The bar joins the two uprights of a 254 mm square board frame at the top, and passes the frame's load to two guide rods behind it.

Datum: the frame's centre; depth is measured forward from the bar's back.
- Uprights: 25.4 mm wide, reaching 19 mm forward, 203.2 mm apart. Each has a lap 25.4 mm square for the bar's end, whose floor is at 6.35 mm. A 3 mm dowel stands in it at (±106.3, 121.3), and an M5 screw passes through it into the rod.
- Rods: 12 mm diameter at (±114.3, 114.3). The right one locates the frame; the left one must be free to shift 0.15 mm until it is tightened.
- A stop rod with an M6 stud, 10 mm long, stands at (−60, 114.3) and takes 200 N.
- Boards may have parts 5 mm deep behind their face, level with the uprights' front.
- Yearly need: one.

The bar is 25.4 mm wide and 12.7 mm thick between the uprights. Its front lies 6.3 mm behind theirs, which clears the parts on the board's back. The stop's 200 N bends it with 8.3 N m at the M6 hole, about 16 MPa, so 6061 is ample.

Over the uprights the ends thin to 6.35 mm and fill the laps. Each has a 5.5 mm hole for the corner screw and a 3.02 mm hole that slips over the dowel.

The rods stand in seats 3 mm deep in the back. The right seat is 12.02 mm and locates; the left is 12.3 mm, so that rod can follow its own guide before the screw clamps it. Two tight seats would force the rods out of line.

It is milled from flat bar, with the laps and holes first and then the back with both seats.

The part in CadQuery (millimetres):

```python
"""Top bar."""

import cadquery as cq


def pair(x, y):
    return [(x, y), (-x, y)]


CLEAR = {3: 3.4, 4: 4.5, 5: 5.5, 6: 6.6}  # ISO 273, medium
LEAD_IN = 0.5
SLIP = 0.02
FRAME_S = 254
BAR_W = 25.4
BAR_T = 12.7
LAP_T = 6.35
ROD_PITCH = (FRAME_S - BAR_W) / 2
LAP_DOWEL = (8, 7)
LAP_DOWEL_D = 3
ROD_D = 12
ROD_SEAT, ROD_FLOAT = 3, 0.3  # the right rod locates the frame; the left one finds its own guide's line in a wider seat
STOP_ROD = (-60, ROD_PITCH)

LAP_DOWELS = pair(ROD_PITCH - LAP_DOWEL[0], ROD_PITCH + LAP_DOWEL[1])

y = ROD_PITCH
bar = (
    cq.Workplane("XY")
    .moveTo(0, y).rect(FRAME_S, BAR_W).extrude(LAP_T)
    .moveTo(0, y).rect(FRAME_S - 2 * BAR_W, BAR_W).extrude(BAR_T)
    .pushPoints(pair(ROD_PITCH, y)).circle(CLEAR[5] / 2).cutThruAll()
)

# Fitting bores, with their lead-in.
bar = (
    bar
    .pushPoints([(y, y)]).circle((ROD_D + SLIP) / 2).cutBlind(ROD_SEAT)
    .pushPoints([(-y, y)]).circle((ROD_D + ROD_FLOAT) / 2).cutBlind(ROD_SEAT)
    .faces("<Z").edges("%CIRCLE").filter(lambda e: e.radius() > ROD_D / 2)
    .chamfer(LEAD_IN)
)

bar = (
    bar
    .pushPoints(LAP_DOWELS).circle((LAP_DOWEL_D + SLIP) / 2).cutThruAll()
    .pushPoints([STOP_ROD]).circle(6 / 2).cutThruAll()
)

result = bar
```
